- Houses the 230 V connections and run capacitor on top of a pump motor, to IP55. Yearly need: 20,000.
- Datum: four seats on the motor, M4, 58 mm along by 60 mm across; heights from their tops, positions from their centre.
- A 3 mm foam gasket lies round the seats, squeezed to 1.9 mm. Cooling fins behind it rise 0.1 mm above the datum.
- Motor leads rise 22 mm ahead of centre; an earth screw sits 14 mm ahead and 24 mm left, seen from the fan. Both need access from inside.
- Capacitor: 58 × 44 × 26 mm, with a screw ear on one long side, 10 mm up.
- Terminal strip: 16.5 × 31 mm, two screws 16 mm apart.
- Supply cable: from the rear, through an M16 gland.
- Lid: 104 mm square, hollowed 3 mm, four 3.5 mm tapping screws on a 91 mm square, over 3 mm foam.
- The pump's height limit is 60 mm up.

Live parts sit inside, so the material is a flame-retardant PC-ABS. Moulding forms the posts, seats and openings in one shot, with a side pin for the gland hole.

The capacitor lies flat; on end it would need 58 mm and leave no room under the height limit for floor and lid. Capacitor, ear and strip side by side take about 87 mm, which fits the 97 mm inside a 104 mm square box.

Only a sunk area of 78 × 80 mm meets the motor. The rest of the underside is 4.1 mm higher and so clears the fins. A window in the sunk floor lets the leads through and leaves the earth screw within reach.

The capacitor lies level with the outer floor, 3.6 mm above the sunk one. On the outer floor alone, only the last 3.5 mm of its 58 mm length would rest on anything, and its one ear would carry it on a shaking motor. So the sunk floor has two ribs under it, 1.5 mm thick and 3.6 mm high: one 4 mm left of centre, from 5 to 30 mm behind it, and one 22 mm right, from 15 mm ahead to 30 mm behind. They bear it on both sides of its middle, and clear the window and the seat screws.

The 16.2 mm gland hole is in the rear wall, nearly in line with the strip, so the cable runs straight in.

Walls are 3 mm at the rim, to carry the foam. Collars on the lid posts stand 1.9 mm above it. The lid stops there, and the foam is squeezed by 37% however hard the screws are driven.

CAD program (CadQuery, mm):

```python
"""Terminal box.

The origin is 4 mm behind the centre of the motor's seats and 4.1 mm above their tops.
x points to the fan, y to the right as seen from the fan, and z up.
Sizes named _X and _Z are places on the whole pump, from its inlet face and from under its base.
"""

from math import radians, tan
import cadquery as cq

AXIS_Z = 110
PAD_X, PAD_L, PAD_W, PAD_H, PAD_SCREWS = 255, 72, 74, 63, (58, 60)
LEAD_X = 233
EARTH_X = 241
EARTH_Y = -24
BOX_X, BOX_W, BOX_Z, BOX_H, WALL, LID_SCREWS = 259, 104, 179, 24.5, 2, 91
GASKET_T = 1.9
GLAND_Y, GLAND_Z, GLAND_HOLE = -27, 192, 16.2  # M16 x 1.5
STRIP_X = 271
STRIP_Y = -25
STRIP_Z = 186
POLE_PITCH = 8
CAPACITOR_X = 266
CAPACITOR_Y = 14
CAPACITOR_EAR = (27, 10)
CAPACITOR_RIBS = [(5, 30, -4), (-15, 30, 22)]  # start, end and y, from the centre of the seats
WELL_Z = AXIS_Z + PAD_H + GASKET_T


def tapered(length, width, corner, z, depth, x=0):
    """A rounded block that hangs from z, and narrows away from it."""
    outline = cq.Sketch().rect(length, width).vertices().fillet(corner)
    plane = cq.Plane(origin=(x, 0, z), xDir=(1, 0, 0), normal=(0, 0, -1))
    return cq.Workplane(plane).placeSketch(outline).extrude(depth, taper=1)


def cones(points, top, bottom_radius, top_radius, height):
    """Upright cones at the points, with their upper ends at the height top."""
    cone = cq.Solid.makeCone(bottom_radius, top_radius, height)
    return (
        cq.Workplane("XY", origin=(0, 0, top - height))
        .pushPoints(points)
        .eachpoint(lambda loc: cone.moved(loc), True)
    )


def box_window(z, height, x):
    lead = (
        cq.Workplane("XY", origin=(x, 0, z))
        .center(LEAD_X - PAD_X + 6, -2)
        .rect(30, 32)
        .extrude(height)
        .edges("|Z")
        .fillet(4)
    )
    earth = (
        cq.Workplane("XY", origin=(x, 0, z))
        .center(EARTH_X - PAD_X + 7, EARTH_Y + 3)
        .rect(26, 18)
        .extrude(height)
        .edges("|Z")
        .fillet(4)
    )
    return lead.union(earth)


GLAND = (BOX_W / 2 - (BOX_Z + BOX_H - GLAND_Z) * tan(radians(1)), GLAND_Y, GLAND_Z - BOX_Z)
STRIP_SCREWS = [(STRIP_X - BOX_X, STRIP_Y + y) for y in (-POLE_PITCH, POLE_PITCH)]
LID_HOLES = [(x * LID_SCREWS / 2, y * LID_SCREWS / 2) for x in (-1, 1) for y in (-1, 1)]
CAPACITOR_SCREW = [(CAPACITOR_X - BOX_X, CAPACITOR_Y + CAPACITOR_EAR[0])]

well, pad, foot = WELL_Z - BOX_Z, PAD_X - BOX_X, 3.5
box = (
    tapered(BOX_W, BOX_W, 5, BOX_H, BOX_H - foot)
    .union(tapered(BOX_W - 2.5, BOX_W - 2.5, 4, foot, foot))
    .union(tapered(PAD_L + 6, PAD_W + 6, 5, 0, -well, pad))
    .cut(tapered(BOX_W - 6, BOX_W - 6, 2, BOX_H, BOX_H - WALL))
    .cut(tapered(PAD_L + 1, PAD_W + 1, 3, WALL, -well - 0.5, pad))
)

post = BOX_H - WALL
box = (
    box.union(cones(LID_HOLES, BOX_H, 4.2 + post * tan(radians(0.5)), 4.2, post))
    .cut(cones(LID_HOLES, BOX_H - 13, 2.9, 2.6, BOX_H - 13))
    # the lid stops on these collars
    .union(cones(LID_HOLES, BOX_H + GASKET_T, 3.3, 3.2, GASKET_T))
    .cut(cones(LID_HOLES, BOX_H + GASKET_T, 1.3, 1.45, 13))
)

box = (
    box.union(cones(STRIP_SCREWS, STRIP_Z - BOX_Z, 3, 2.7, STRIP_Z - WELL_Z - 1))
    .cut(cones(STRIP_SCREWS, STRIP_Z - BOX_Z, 0.8, 0.9, 8))
    .union(cones(CAPACITOR_SCREW, WALL + CAPACITOR_EAR[1], 3.8, 3.5, CAPACITOR_EAR[1]))
    .cut(cones(CAPACITOR_SCREW, WALL + CAPACITOR_EAR[1], 1.3, 1.45, 10))
)

# ribs on the sunk floor bear the capacitor level with the outer one
for start, end, y in CAPACITOR_RIBS:
    rib = (
        cq.Workplane("XY", origin=(pad + (start + end) / 2, y, well + 2))
        .rect(end - start, 1.5)
        .extrude(WALL - well - 2, taper=1)
    )
    box = box.union(rib)

pad_holes = (
    cq.Workplane("XY", origin=(pad, 0, well))
    .rarray(PAD_SCREWS[0], PAD_SCREWS[1], 2, 2)
    .circle(4.5 / 2)
    .extrude(WALL + 0.5)
)
gland_hole = cq.Workplane("YZ", origin=GLAND).circle(GLAND_HOLE / 2).extrude(4, both=True)
box = box.cut(box_window(well, WALL + 0.5, pad)).cut(pad_holes).cut(gland_hole)

result = box
```
